We need a rim that carries a rubber tyre on a gearmotor's plastic shaft, for a robot car with four driven wheels: 40,000 a year. Users push it on and pull it off by hand. Its outer side is what people see of the car.

Measure outward from the gearbox's face, on the shaft's axis.

- **Shaft:** 5.4 mm round, tip at 9 mm, with two flats 3.6 mm apart over the last 8 mm.
- **Gearbox face:** a fixed boss 1.8 mm high, between radius 9.5 and 13.5 mm, and screw heads 3 mm high, centred at radius 22.3 mm. Nothing that turns may touch the face.
- **Tyre:** middle at 17.7 mm. Its bore is 47.5 mm, unstretched, and 22.4 mm wide; it wants 2 to 3% of stretch. Above 52 mm diameter its sides widen to 25.4 mm.

Loads: 0.078 N m at stall, 6.8 N radially and 5.4 N sideways at the tread, which must not push the tyre off. Indoor use.

The tyre sets the outside. A 48.6 mm barrel stretches it by 2.3%, and a 52 mm lip on each side stops it walking off. The rim is 25 mm wide, so the rubber stands 0.2 mm proud. I mould it in ABS; two slides form the bed between the lips, and the rest draws along the axis.

A slim hub passes inside the gearbox's boss and starts 0.6 mm from its face, while the rim itself starts at 5.2 mm, clear of the screw heads. The shaft bottoms in an 8.4 mm deep socket, which keeps that 0.6 mm gap. The socket is 5.45 mm round to centre the wheel and 3.7 mm across its flats, with four ribs 3.5 mm apart that grip the shaft. Its flared mouth clears the short round length behind the flats.

Five spokes join hub and barrel at the outer face. They are cored from behind to a 1.8 mm skin with 1.3 mm side walls, to avoid sink marks on the visible side.

CAD program (CadQuery, mm):

```python
"""Rim. z is the axle and points outward; z = 0 is the middle of the tyre, 17.7 mm out from the gearbox's face."""

from math import cos, hypot, pi, radians, sin, sqrt, tan
import cadquery as cq

DRAFT = 1  # open walls of the mouldings
FINE_DRAFT = 0.6  # the hub's outside, and the hole beyond its socket
SHAFT_D = 5.4
SHAFT_FLATS = 3.6
SHAFT_OUT = 9
RIM_W, LIP_D, LIP_T, LIP_EDGE, OUTER_MOUTH, INNER_MOUTH = 25, 52, 1.3, 0.5, 45, 46.2
BARREL_D = 48.6
RING_D, RING_DEPTH, RING_SLOPE, RING_T = 41, 2.5, 1.5, 1.5
SPOKES, SPOKE_DEPTH, SPOKE_TIP, SPOKE_TAPER, SPOKE_EDGE, CROTCH_R = 5, 1, 5.2, 11.5, 0.35, 3.5
SPOKE_ROLL_L, SPOKE_ROLL = 3, 0.7  # each spoke rolls off toward the lip
SPOKE_SKIN, SPOKE_RIB = 1.8, 1.3
SPOT_R, SPOT_D, SPOT_DEPTH = 15, 2.4, 0.6
DISH_D, DISH_FLOOR_D, DISH_DEPTH, BOSS_D, BOSS_H = 18, 15, 6.5, 9.3, 1.5
BOSS_DRAFT, BOSS_EDGE, DISH_WALL, DISH_BLEND = 5, 0.3, 1.4, 1
STUDS, STUD_R, STUD_ANGLE, WHEEL_STUD_D, WHEEL_STUD_H, WHEEL_STUD_EDGE = 4, 6.2, 57, 1.4, 1, 0.5
WHEEL_HUB_D, WHEEL_HUB_OUT, HUB_GAP = 9.8, 4.6, 0.6
SOCKET_PLAY, SOCKET_STOP, SOCKET_MOUTH, SOCKET_MOUTH_L, SOCKET_MOUTH_TAPER = 0.05, 0.6, 5.8, 0.7, 10
SOCKET_FLATS, RIB_D, RIB_PITCH, RIB_GRIP = 3.7, 0.6, 2.4, 0.1  # the wheel goes on and off with about 55 N


def cone(r0, r1, z0, z1):
    """A cone on the axle, with the radius r0 at z0 and r1 at z1."""
    return cq.Workplane(obj=cq.Solid.makeCone(r0, r1, abs(z1 - z0), cq.Vector(0, 0, z0), cq.Vector(0, 0, z1 - z0)))


def rod(d, z0, z1, draft):
    """A round from z0, where it has the diameter d, to z1; it narrows on the way by its draft."""
    return cone(d / 2, d / 2 - abs(z1 - z0) * tan(radians(draft)), z0, z1)


def flatted(d, flats, z):
    """A circle with two flats that face y, drawn at the level z."""
    x, y = sqrt(d ** 2 - flats ** 2) / 2, flats / 2
    return (
        cq.Workplane(origin=(0, 0, z))
        .moveTo(-x, -y)
        .lineTo(x, -y)
        .threePointArc((d / 2, 0), (x, y))
        .lineTo(-x, y)
        .threePointArc((-d / 2, 0), (-x, -y))
        .close()
    )


def rim_star(inset, reach, z):
    """The outline of the five spokes at the level z, one of them on +x."""
    lean, half_pitch = tan(radians(SPOKE_TAPER)), pi / SPOKES
    on_axis = SPOKE_TIP / 2 + lean * OUTER_MOUTH / 2 - inset
    crotch = on_axis / (sin(half_pitch) + lean * cos(half_pitch))
    corners = []
    for k in range(SPOKES):
        spoke = [(reach, lean * reach - on_axis), (reach, on_axis - lean * reach), (crotch * cos(half_pitch), crotch * sin(half_pitch))]
        turn = 2 * pi * k / SPOKES
        corners += [cq.Vector(x * cos(turn) - y * sin(turn), x * sin(turn) + y * cos(turn), z) for x, y in spoke]
    star = cq.Face.makeFromWires(cq.Wire.makePolygon(corners, close=True))
    crotches = sorted(star.Vertices(), key=lambda v: hypot(v.X, v.Y))[:SPOKES]
    return star.fillet2D(CROTCH_R + inset, crotches).outerWire()


RIM_FACE = RIM_W / 2
RING_BACK = RIM_FACE - RING_DEPTH - RING_SLOPE - RING_T
HUB_END = -RIM_FACE - WHEEL_HUB_OUT


def rim_knob(d, height, edge):
    """The cap in the wheel's dish, or one of the studs round it."""
    floor = RIM_FACE - DISH_DEPTH
    return rod(d, floor, floor + height, BOSS_DRAFT).faces(">Z").edges().fillet(edge)


def rim_dish():
    """The hollow in the middle of the wheel's face, round its cap and studs."""
    top, floor = RIM_FACE - SPOKE_DEPTH, RIM_FACE - DISH_DEPTH
    stud = rim_knob(WHEEL_STUD_D, WHEEL_STUD_H, WHEEL_STUD_EDGE).val()
    studs = cq.Workplane().polarArray(STUD_R, STUD_ANGLE, 360, STUDS).eachpoint(lambda place: stud.moved(place))
    return (
        cone(DISH_FLOOR_D / 2, DISH_D / 2, floor, top)
        .faces("<Z").edges().fillet(LIP_EDGE)
        .cut(rim_knob(BOSS_D, BOSS_H, BOSS_EDGE))
        .cut(studs)
    )


def shaft_socket(length):
    """The socket for the TT shaft: its rounds slide on and centre the wheel, its flats drive, and two ribs on each flat grip."""
    ribs = (
        cq.Workplane(origin=(0, 0, HUB_END))
        .rarray(RIB_PITCH, SHAFT_FLATS - RIB_GRIP + RIB_D, 2, 2)
        .circle(RIB_D / 2)
        .extrude(length)
    )
    return flatted(SHAFT_D + SOCKET_PLAY, SOCKET_FLATS, HUB_END).extrude(length).cut(ribs)


top, floor, seat = RIM_FACE - SPOKE_DEPTH, RIM_FACE - DISH_DEPTH, RIM_FACE - LIP_T
socket_floor, lean = HUB_END + SHAFT_OUT - HUB_GAP, (top - RING_BACK) * tan(radians(DRAFT))

spokes = cq.Workplane(obj=cq.Solid.makeLoft(
    [rim_star(inset, (OUTER_MOUTH + BARREL_D) / 4, z)
     for z, inset in ((RING_BACK, 0), (top - SPOKE_EDGE, lean), (top, lean + SPOKE_EDGE))],
    True,
))
start, end = (OUTER_MOUTH / 2 - SPOKE_ROLL_L, top), (OUTER_MOUTH / 2, top - SPOKE_ROLL)
roll = (
    cq.Workplane("XZ")
    .moveTo(*start)
    .radiusArc(end, 4 * SPOKE_ROLL_L)
    .lineTo(LIP_D / 2, end[1])
    .lineTo(LIP_D / 2, RIM_FACE)
    .lineTo(start[0], RIM_FACE)
    .close()
    .revolve(360, (0, 0, 0), (0, 1, 0))
)
# a ball sinks a round dimple into each spoke
spot_radius = (SPOT_D ** 2 / 4 + SPOT_DEPTH ** 2) / (2 * SPOT_DEPTH)
spots = (
    cq.Workplane(origin=(0, 0, top - SPOT_DEPTH + spot_radius))
    .polarArray(SPOT_R, 0, 360, SPOKES)
    .sphere(spot_radius, combine=False)
)
spokes = spokes.cut(roll).cut(spots)

corners = [
    (INNER_MOUTH / 2, -RIM_FACE), (LIP_D / 2, -RIM_FACE), (LIP_D / 2, -seat), (BARREL_D / 2, -seat),
    (BARREL_D / 2, seat), (LIP_D / 2, seat), (LIP_D / 2, RIM_FACE), (OUTER_MOUTH / 2, RIM_FACE),
    (OUTER_MOUTH / 2 - lean, RIM_FACE - RING_DEPTH), (RING_D / 2, RING_BACK + RING_T), (RING_D / 2 - lean, RING_BACK),
    (INNER_MOUTH / 2 - (RIM_FACE + RING_BACK) * tan(radians(DRAFT)), RING_BACK),
]
barrel = cq.Sketch().polygon(corners + corners[:1]).vertices("<Y or >Y").fillet(LIP_EDGE)
core = cq.Solid.makeLoft(  # spokes cored from behind
    [rim_star(inset, OUTER_MOUTH / 2 + 1 - inset, z)
     for z, inset in ((RING_BACK, SPOKE_RIB), (top - SPOKE_SKIN, SPOKE_RIB + lean))],
    True,
)
rim = (
    cq.Workplane("XZ")
    .placeSketch(barrel)
    .revolve(360, (0, 0, 0), (0, 1, 0))
    .union(spokes)
    .cut(cq.Workplane(obj=core))
    .union(cone(DISH_FLOOR_D / 2 + DISH_WALL / 1.5, DISH_D / 2 + DISH_WALL, floor - SPOKE_SKIN, top - SPOKE_SKIN + SPOKE_SKIN / 4))
    .union(rod(WHEEL_HUB_D, floor - SPOKE_SKIN, HUB_END, FINE_DRAFT))
    .cut(rim_dish())
)
rim = (
    rim.edges()
    .filter(lambda edge: edge.geomType() == "CIRCLE" and abs(edge.radius() - DISH_D / 2) < 0.01)
    .fillet(DISH_BLEND)
)
bore = flatted(SHAFT_D - 2 * SOCKET_STOP, SHAFT_FLATS - 2 * RIB_GRIP, socket_floor).extrude(
    floor + BOSS_H - SPOKE_SKIN - socket_floor, taper=FINE_DRAFT
)
result = (
    rim.cut(shaft_socket(socket_floor - HUB_END))
    .cut(rod(SOCKET_MOUTH, HUB_END, HUB_END + SOCKET_MOUTH_L, SOCKET_MOUTH_TAPER))
    .cut(bore)
)
```
